This upright plate carries the front of a rotating arm's bearing hub, and the motor that turns the arm by chain. Measured from the hub's axis, the hub is 114.3 mm across, and the cross tube that the plate stands on has its top 184 mm below. The motor's centre lies 194.3 mm out, 30 degrees above horizontal. Its pilot is 82.55 mm across, and its two M12 bolts, with 12.7 mm square necks, stand 106.4 mm apart, square to that line. The motor must slide 2 mm in and 16 mm out to tension the chain. A drum in front presses the hub down on the plate with 43 kN, and the chain pulls up to 8.9 kN. A cover leaves 230 mm to each side and 168 mm above, with 40 mm corner radii. Cover lugs stand on the tube from 192 mm outward, up to 136 mm below the axis. Yearly need: 150.

Both loads lie mainly in the plate's plane, so one flat piece of 9.53 mm S355, laser-cut and welded to hub and tube, will do. The 43 kN makes 40 MPa over the hub's 114 mm width, and spreads to 12 MPa at the 372 mm wide foot. The foot stays 6 mm inside the cover lugs. Above them the plate widens to 452 mm to reach round the motor, still 4 mm clear of the cover.

The hub hole has 0.4 mm of play for welding. The motor's pilot runs in a slot 0.4 mm wider than itself. Closed, that slot would leave a sliver of about 2 mm at the plate's side, so it runs out through the edge. The two bolt slots are 13.1 mm wide, so they hold the square necks and the nuts can be turned from behind alone. The motor's seat is masked from paint.

CAD program (OpenSCAD, mm):

```openscad
// Front plate.

$fn = 192;

SHEET = 1.9;
PLATE = 9.53;
WELD_FIT = 0.4; // of a cut hole round what is welded into it
TUBE_H = 76.2;
AXIS_Z = 260.35;
HUB_D = 114.3;
CENTRES = 194.3;
MOTOR_ANGLE = 150;
PILOT_D = 82.55;
MOTOR_EAR = 53.2;
// the motor slides in and out from a new chain's place, for 3% of wear; its bolts have square necks
SLACKEN = 2;
TAKE_UP = 16;
NECK = 12.7;
COVER_TOP = 430.5;
INNER_TOP = COVER_TOP - SHEET;
SIDES = [-1, 1];

// The corners, and back along their mirror images in x.
function mirrored(corners) = [
    each corners,
    for (i = [len(corners) - 1 : -1 : 0]) [-corners[i].x, corners[i].y]
];

// Points along an arc, from one angle to another.
function arc(centre, r, from, to) =
    let (steps = ceil(abs(to - from) * $fn / 360))
    [for (i = [0 : steps])
        let (a = from + (to - from) * i / steps)
        centre + r * [cos(a), sin(a)]];

module plate() {
    top = INNER_TOP - 1 - AXIS_Z;
    r = 20;
    top_r = 40;
    setback = r * tan(45 / 2); // from a 45 degree corner to the end of its fillet

    difference() {
        polygon(mirrored([
            [186, TUBE_H - AXIS_Z],
            each arc([186 + r, -120 - setback], r, 180, 135),
            each arc([226 - r, -80 + setback], r, -45, 0),
            each arc([226 - top_r, top - top_r], top_r, 0, 90)
        ]));
        circle(d = HUB_D + WELD_FIT);
    }
}

// the motor slides outward to tension the chain
module pilot_slot() {
    hull()
        for (x = [-SLACKEN, 100 - SLACKEN])
            translate([x, 0])
                circle(d = PILOT_D + 0.4);
}

module bolt_slots() {
    for (side = SIDES)
        translate([(TAKE_UP - SLACKEN) / 2, side * MOTOR_EAR])
            offset(r = 1)
                offset(delta = -1)
                    square([SLACKEN + TAKE_UP + NECK, NECK + 0.4], center = true);
}

linear_extrude(PLATE)
    difference() {
        plate();
        rotate(MOTOR_ANGLE)
            translate([CENTRES, 0]) {
                pilot_slot();
                bolt_slots();
            }
    }
```
